A delivery robot carries its goods on thin steel decks. This part lies flat under a deck and keeps its side from sagging.

- The deck is 2.28 mm thick. It has four 4.5 mm holes in line, at 0, 38, 124 and 198 mm from the first, for M4 x 12 screws from above.
- At two of the four places in each robot, an M4 x 70 screw also passes straight down through deck and part, 72 mm from the first hole. There a 10 mm tube stands under the part, with its top 10 mm below the deck.
- At the other two places a cabin roof leaves 11 mm under the deck.
- One piece must serve all four places.
- Load: 100 N down at the farthest hole, with the tube as the only support.
- Indoor use; 12,000 a year.

The tube's top fixes the depth at 10 mm, which also clears the cabin roof. A 10 mm square bar of free-cutting steel fills that depth and needs only sawing, drilling and tapping in a jig. It is zinc plated.

The weakest section is at the through hole. With 100 N acting 126 mm from the tube, the stress is 100 x 126/(5.5 x 10²/6) = 137 MPa, well within drawn steel.

The four deck holes are tapped M4 right through. An M4 x 12 screw reaches 9.7 mm past the deck, so it uses nearly the whole depth and doesn't stick out below. The through hole is 4.5 mm, and is drilled in every bar so that one piece serves all places. The bar runs 6 mm past its end holes, which makes it 210 mm long.

The part in FreeCAD (millimetres):

```python
"""Stiffener."""

import FreeCAD as App
import Part
from FreeCAD import Vector

BAR = 10
STIFFENER = (210, (6, 44, 130, 204))
STIFFENER_SEAT = 78


def holes(points, d, z, reach=6):
    """Upright holes that reach equally far above and below this height."""
    return [Part.makeCylinder(d / 2, 2 * reach, Vector(x, y, z - reach)) for x, y in points]


def deck_bar(length, screws, clear=()):
    """Hangs from z = 0; x is measured from the bar's end, 6 mm before the first hole."""
    bar = Part.makeBox(length, BAR, BAR, Vector(0, -BAR / 2, -BAR))
    return bar.cut(holes([(x, 0) for x in screws], 4, -BAR / 2) + holes([(x, 0) for x in clear], 4.5, -BAR / 2))


result = deck_bar(*STIFFENER, [STIFFENER_SEAT])
Part.show(result)
```
